In the upright frame of an arm test rig, a post fills the 435 mm between a middle rail and a top rail and carries a motor drum whose linkage holds out a limp arm, which bends the post forward with about 25 N m. Measured up from its foot, the drum is held by an M6 slot nut at 275 mm on the front and by angle brackets with M6 slot nuts at 165 and 286 mm on the right side, where an 8 mm panel also stands 12 mm deep; a controller's bracket takes one more M6 nut at 332 mm on the front. The top rail offers an M8 x 20 screw with its head 4.5 mm inside the rail and a key hole above it, but a second post right under the middle rail leaves no way for a key to the foot, where a flat plate on the frame's back can tie post and rail instead; two posts are needed a year.

The foot decides this part. No key can reach a screw there, so that end stays plain, and the plate on the back holds the post through its rear slot. Only the top is tapped, M8 and 20 mm deep, for a screw that reaches in 15.5 mm.

The post is 40 x 40 mm slotted profile in 6063-T6, sawn to 435 mm. With a slot on all four sides it takes the drum and controller in front, the panel and angle brackets on the right and the plate behind, without one cross hole. 

Strength is ample. If only the front and rear lips carried the load, about 105 mm² each and 35 mm apart, they would see 25,000 / 35 / 105 = 7 MPa.

The part in FreeCAD (millimetres):

```python
"""Upper post."""

import FreeCAD as App
import Part
from FreeCAD import Vector

P = 40
HALF = P / 2
SLOT, LIP, SLOT_FLOOR = 8.3, 4.5, 7.75
SLOT_SIDE = [(SLOT / 2, HALF + 1), (SLOT / 2, HALF - LIP), (10, HALF - LIP), (10, 12.6), (5.2, SLOT_FLOOR)]
CORE, CORE_TAP = 6.8, 20  # core hole for M8, and depth of its thread
B_TOP = 1370
B_MID = 875  # middle of the cross rail
Z = Vector(0, 0, 1)


def rounded_bar(size, radius, length, x=0, y=0):
    """A square bar about (x, y) with rounded long edges."""
    bar = Part.makeBox(size, size, length, Vector(x - size / 2, y - size / 2, 0))
    return bar.makeFillet(radius, [e for e in bar.Edges if abs(e.CenterOfMass.z - length / 2) < 0.001])


length = B_TOP - B_MID - P - HALF

points = [Vector(x, y, 0) for x, y in SLOT_SIDE[::-1] + [(-x, y) for x, y in SLOT_SIDE]]
slot = Part.Face(Part.makePolygon(points + points[:1])).extrude(Z * length)

cuts = [rounded_bar(6, 2, length, x, y) for x in (-15, 15) for y in (-15, 15)]
cuts += [slot.rotated(Vector(0, 0, 0), Z, turn) for turn in (0, 90, 180, 270)]
cuts.append(Part.makeCylinder(CORE / 2, length))

rail = rounded_bar(P, 4, length).cut(cuts)
rail = rail.cut(Part.makeCylinder(8 / 2, CORE_TAP, Vector(0, 0, length), -Z))

result = rail.removeSplitter()
Part.show(result)
```
